This part is the level backbone of a robot's gripper for 50 kg sacks. From the axis of its central riser, with x lengthwise, it carries on top: the riser (M8 at ±17, ±17, each with a 12 mm dowel sleeve that enters 3 mm), a brace (M4 at 31.5, -66 and 31.5, 110), a post (M8 at 286, -50), a cylinder (M5, ±19 about -165, 0, its 12 mm rod passing down) and a sensor box (M4 at 55 and 183, 44). Underneath hang a second cylinder (M5, ±14 about 165, 0), four jaw bearings (M6 at x = ±304, y = ±104 and ±148, outer faces at ±310) and two lugs (M6 at -99, 117 and 139; 99, -117 and -139). Grommets with 36 mm grooves sit at -30, 92 and 110, 88. A stop pulls each corner down with 300 N. Damp, dusty; 200 a year.

Everything bolts to one plane, so I use a single flat plate of stainless 304, laser-cut. It measures 620 by 312 mm: flush with the jaw bearings' outer faces at the ends, and 8 mm beyond their outermost screws at the sides.

The end without the post is a cantilever from the riser. Two corners give 600 N × 274 mm = 164 N m at the grommet hole, where 276 mm of width remain. At 8 mm thick the stress there averages 56 MPa, about a quarter of yield; it is higher close to the riser, which is much narrower than the plate.

The laser isn't close enough for the dowel sleeves. Their four seats are bored on the mill, 12 H7 and 3.2 mm deep, within 0.03 mm of true position, so that all four sleeves go in together. The sensor box screws into threads in the plate. The end screw holes leave only 2.7 mm to the plate's edge; the jaw bearings push little toward that edge.

CAD program (CadQuery, mm):

```python
"""Frame plate."""

import cadquery as cq

CLEARANCE = {3: 3.4, 4: 4.5, 5: 5.5, 6: 6.6, 8: 9, 10: 11, 12: 13.5, 16: 17.5}


def corners(x, y):
    return [(i * x, j * y) for i, j in ((1, 1), (-1, 1), (-1, -1), (1, -1))]


TOP_THICK, PILLAR_LENGTH, RISER, FRAME = 12, 50, (55, 55, 68), (620, 312, 8)
RISER_Z = -TOP_THICK - PILLAR_LENGTH - RISER[2]
FRAME_Z = RISER_Z - FRAME[2]
RISER_BOLTS = corners(17, 17)
RISER_SLEEVE = (8.4, 12, 10)
FRAME_SEAT_DEPTH = RISER_SLEEVE[2] - 7 + 0.2
BRACE_THICK = 8
BRACE_FOOT_BOLTS = [(RISER[0] / 2 + BRACE_THICK / 2, y) for y in (-66, 110)]
STAY_X = 286
STAY_Y = -50
JAW_Y = 126
CORNER = (60, 130, 12)
CORNER_BOLTS = [p for y in (-22, 22) for p in corners(FRAME[0] / 2 - CORNER[2] / 2, JAW_Y + y)]
LEVER_X = -99
CYLINDER_PIN = (254, 64)
CYLINDER_LUG_BOLTS = [(turn * LEVER_X, turn * (CYLINDER_PIN[0] - JAW_Y + y)) for turn in (1, -1) for y in (-11, 11)]
PRESS_X = 165
PRESS_ROD = 12
PRESS_CYLINDER_BOLTS = [(x - PRESS_X, y) for x, y in corners(38 / 2, 38 / 2)]
SHORT_PRESS_BOLTS = [(x + PRESS_X, y) for x, y in corners(28 / 2, 28 / 2)]  # the second hangs under the frame
GROMMET, FRAME_GROMMETS = (28, 36, 46), [(-30, 92), (110, 88)]  # bore, groove, outside; for the hoses, and for the reed switches' leads
SENSOR_BOX = (119, 44)
SENSOR_BOX_SIZE = (138, 30, 18)
SENSOR_BOX_BOLTS = [(SENSOR_BOX[0] + i * (SENSOR_BOX_SIZE[0] - 10) / 2, SENSOR_BOX[1]) for i in (1, -1)]


plate = (
    cq.Workplane("XY", origin=(0, 0, FRAME_Z))
    .rect(FRAME[0], FRAME[1])
    .extrude(FRAME[2])
    .edges("|Z")
    .fillet(2)
    .copyWorkplane(cq.Workplane("XY", origin=(0, 0, RISER_Z)))
    .pushPoints([(STAY_X, STAY_Y)])
    .hole(CLEARANCE[8])
    .pushPoints(RISER_BOLTS)
    .cboreHole(CLEARANCE[8], RISER_SLEEVE[1], FRAME_SEAT_DEPTH)
    .pushPoints(BRACE_FOOT_BOLTS)
    .hole(CLEARANCE[4])
    .pushPoints(PRESS_CYLINDER_BOLTS + SHORT_PRESS_BOLTS)
    .hole(CLEARANCE[5])
    .pushPoints(SENSOR_BOX_BOLTS)
    .hole(4)
    .pushPoints(CORNER_BOLTS + CYLINDER_LUG_BOLTS)
    .hole(CLEARANCE[6])
    .pushPoints([(-PRESS_X, 0)])
    .hole(PRESS_ROD + 4)
    .pushPoints(FRAME_GROMMETS)
    .hole(GROMMET[1])
)

result = plate
```
